A laser scanner has two camera pods, and this part closes the outer side of each. Measure from the camera's line of sight, and backward from the pod's front.
- It is glued to a light guide, a flat frame whose outer face lies 13 mm out from the line of sight. That frame's wall is 2.5 thick. It is 58 wide at 6 behind the front and 68 wide at the closed rear end, 126 behind the front, where its corners are rounded 12.
- At the front it meets a bezel 56 × 58 with corners of R15, centred on the line of sight.
- Inside, a camera 29 square, the plate that carries it and thin wires need room. The plate lies along one side of the camera, 14.5 to 18.5 from its middle, and its corner reaches 17 out.
- The robot carries it, so it should be light, and stand a knock from a hand.
- 300 a year, dark colour, indoor dust.

The outside has to run on from the light guide and end at the bezel, so I only choose how far it bulges and how thick it is. At 300 a year a mould doesn't pay; I print it in PA12 powder.

The cover starts 13 mm out. The bezel's edge is 28 out with a 15 mm corner, so its rounding begins exactly there. I do the same at the rear, 30 out with 17 mm corners. The glue line then lies on straight walls, and all the rounding is in this piece. The rear edge is rounded 12, like the frame's.

The wall is 2.5 mm, equal to the light guide's, so the two glue faces match. Inside, 25.5 to 27.5 mm from the line of sight stay free, against the camera's 14.5 and its plate's 17.

Each side has a groove of 3.5 × 56 mm, 1 mm deep, which leaves 1.5 of wall behind it.

The model, in FreeCAD:

```python
"""Pod cover."""

import FreeCAD as App
import Part
from FreeCAD import Vector

POD_L = 126
BEZEL_T = 6
GUIDE_X = (9.5, 13)
SHELL = 2.5
RECESS = 0.5
COVER_SLOT = (3.5, 56, 1.5, 17, -50)


def rounded_rectangle(width, height, r, z):
    x, y = width / 2 - r, height / 2 - r
    centres = ((x, y), (-x, y), (-x, -y), (x, -y))
    arcs = [
        Part.makeCircle(r, Vector(cx, cy, z), Vector(0, 0, 1), 90 * i, 90 * (i + 1))
        for i, (cx, cy) in enumerate(centres)
    ]
    edges = []
    for arc, following in zip(arcs, arcs[1:] + arcs[:1]):
        edges += [arc, Part.makeLine(arc.Vertexes[-1].Point, following.Vertexes[0].Point)]
    return Part.Wire(edges)


def pod(wall):
    """A camera pod's outside or, with a wall, its room, which is open at the front."""
    sections = []
    for z, depth, width, r in ((wall - POD_L, 60, 68, 17), (wall - BEZEL_T, 56, 58, 15)):
        sections.append(rounded_rectangle(depth - 2 * wall, width - 2 * wall, r - wall, z))
    body = Part.makeLoft(sections, True, True)
    back_edges = [e for e in body.Edges if e.BoundBox.ZMax < wall - POD_L + 0.1]
    return body.makeFillet(12 - wall, back_edges)


def pod_slice(low, high):
    piece = pod(0).cut(pod(SHELL))
    return piece.common(Part.makeBox(high - low, 100, 300, Vector(low, -50, -150)))


width, height, r, x, z = COVER_SLOT
slots = Part.makeBox(width, 80, height, Vector(x - width / 2, -40, z - height / 2))
slots = slots.makeFillet(r, [e for e in slots.Edges if abs(e.Length - 80) < 0.01])
slots = slots.cut(pod(2 * RECESS))

piece = pod_slice(GUIDE_X[1], 40).cut(slots)

result = piece.removeSplitter()
Part.show(result)
```
